We need the upright that ties the two long beams on each side of a laser cutter's bed. Both beams are structural steel tube, 200 mm wide and one above the other on the same centreline. The lower one has a 6 mm wall and the upper one 8 mm, and the clear gap between them is 156 mm. Six posts stand on each side at 760 mm pitch. Keep within the beams' width.

The upper beam carries the guide of a fast gantry. When the gantry runs into its end stop, 7.8 kN acts along the beam; assume that one post may have to take all of it. The weight on a post is about 3 kN. The finished frame is heated to 580 °C to relieve it, then painted. Twelve go into each machine, 1200 a year.

The post has to be stiff against sideways shear and easy to join to tube. I take S235 square tube, 150 x 150 x 6, sawn square to 156 mm. It is the same kind of steel as the beams, welds to them directly and goes through the stress relief with them.

At 150 mm it stands on the flats between the beams' rounded corners and leaves about 9 mm there on each side, enough for a fillet weld all round. The 6 mm wall matches the thinner beam.

Held at both ends, a post under the full 7.8 kN bends with 7.8 kN x 78 mm = 608 N m. Its section modulus is 153 cm³, so the stress is about 4 MPa. The weight adds 3 kN / 3360 mm², about 1 MPa. Strength therefore doesn't decide the size; stiffness and room for the weld do. It needs no end preparation, so a stop on the saw sets its length.

A 7 mm hole through the middle of one side wall vents the post. Welded all round at both ends, a post without it shuts its air in, and at 580 °C that air presses outward with about 1.9 bar on softened walls and welds, which may bulge or burst. The hole is left open until the frame has been relieved and has cooled. Bending is nil at mid-height, so it hardly weakens the post.

The model, in build123d:

```python
"""Frame post."""

from build123d import *

HEM = 214
TOP_BEAM, LOWER_BEAM, POST = (200, 200, 8), (200, 100, 6), (150, 150, 6)
FRAME_TOP = 670
POST_HEIGHT = FRAME_TOP - TOP_BEAM[1] - LOWER_BEAM[1] - HEM
VENT = 7
CUT = Mode.SUBTRACT


def tube(size, length):
    """EN 10219 hollow section along x."""
    width, height, wall = size
    with BuildSketch(Plane.YZ) as section:
        RectangleRounded(width, height, 2 * wall)
        RectangleRounded(width - 2 * wall, height - 2 * wall, wall, mode=CUT)
    extrude(section.sketch, length / 2, both=True)


size = POST
length = POST_HEIGHT

with BuildPart() as member:
    tube(size, length)
    with Locations((0, 0, (size[1] - size[2]) / 2)):  # lets the air out while the frame is relieved
        Cylinder(VENT / 2, 2 * size[2], mode=CUT)

result = member.part
```
